Four posts hang the cargo frame under the drone's hub. The hub's floor is 3 mm plate and the frame's side plates are 6 mm; the faces between them must be 250 mm apart and parallel. From the hub's centre the posts stand at (±198, ±68), and both plates have 9 mm holes there for M8 screws, 20 mm long under the head.

The frame carries 100 kg. A hard landing doubles that, so a post sees 490 N along its length. When the load sways, allow 125 N sideways on each post, with both ends held square. The posts are in the open, in rain and fertiliser dust, and dealers may take the frame off. Volume is 400 posts a year.

Sway governs, not weight. With both ends held, 125 N sideways bends the post with 125 x 0.125 = 15.6 N m at its ends. A 16 mm round bar with an 8 mm thread in it has 377 mm3 of section modulus there, so the stress is 41 MPa. 6061-T6 takes that with plenty in hand, and 490 N along the bar is nothing to it.

A round post is a cheap form: bright bar, faced to 250 mm on the lathe and tapped in both ends, with the outside left as bought but for two milled flats, and then anodised against rain and fertiliser dust. The flat ends give the screws a square seat to clamp, which is what holds the post upright.

The flats are there because a plain round post gives a spanner no hold. When a dealer undoes a lower screw, such a post can turn with it and loosen the upper one, out of sight in the hub. The flats are 12 mm long and lie at the middle of the post's length, where sway doesn't bend it. They are 12.9 mm across, so that a 13 mm spanner goes on easily; it holds the post while either screw is turned.

The M8 threads are 22 mm deep. Through the 3 mm plate a screw enters by 17 mm, and through the 6 mm plate by 14. Both are ample in aluminium, and no screw reaches the bottom. A 0.4 mm chamfer takes the edge off each end.

CAD program (CadQuery, mm):

```python
"""Payload post, drawn about its own axis, with one end on z = 0; the hub's centre isn't the origin."""

import cadquery as cq

HUB_GAP = 58
PLATE_T = 3
HUB_IN = HUB_GAP / 2
HUB_OUT = HUB_IN + PLATE_T
FRAME_DROP = 282
FRAME_POST_D = 16
FRAME_POST_TAP = 22
FLATS_W = 12.9  # across the two flats, for a 13 mm spanner
FLATS_L = 12


def turned(profile):
    """Revolves a profile of (radius, z) about the z axis."""
    return cq.Workplane("XZ").polyline(profile).close().revolve(360, (0, 0, 0), (0, 1, 0))


FRAME_POST_L = FRAME_DROP - HUB_OUT
d = FRAME_POST_D
length = FRAME_POST_L
m = 8
pitch = 1.25
depth = FRAME_POST_TAP

core, drilled = (m - pitch) / 2, depth + 4 * pitch
end = [(0, drilled + 0.6 * core), (core, drilled), (core, depth), (m / 2, depth), (m / 2, 0), (d / 2 - 0.4, 0), (d / 2, 0.4)]
post = turned(end + [(r, length - z) for r, z in reversed(end)])

# a spanner holds the post here while a screw is turned
flats = (
    cq.Workplane("XY", origin=(0, 0, length / 2))
    .pushPoints([(0, s * (FLATS_W + d) / 2) for s in (1, -1)])
    .box(d, d, FLATS_L)
)

result = post.cut(flats)
```
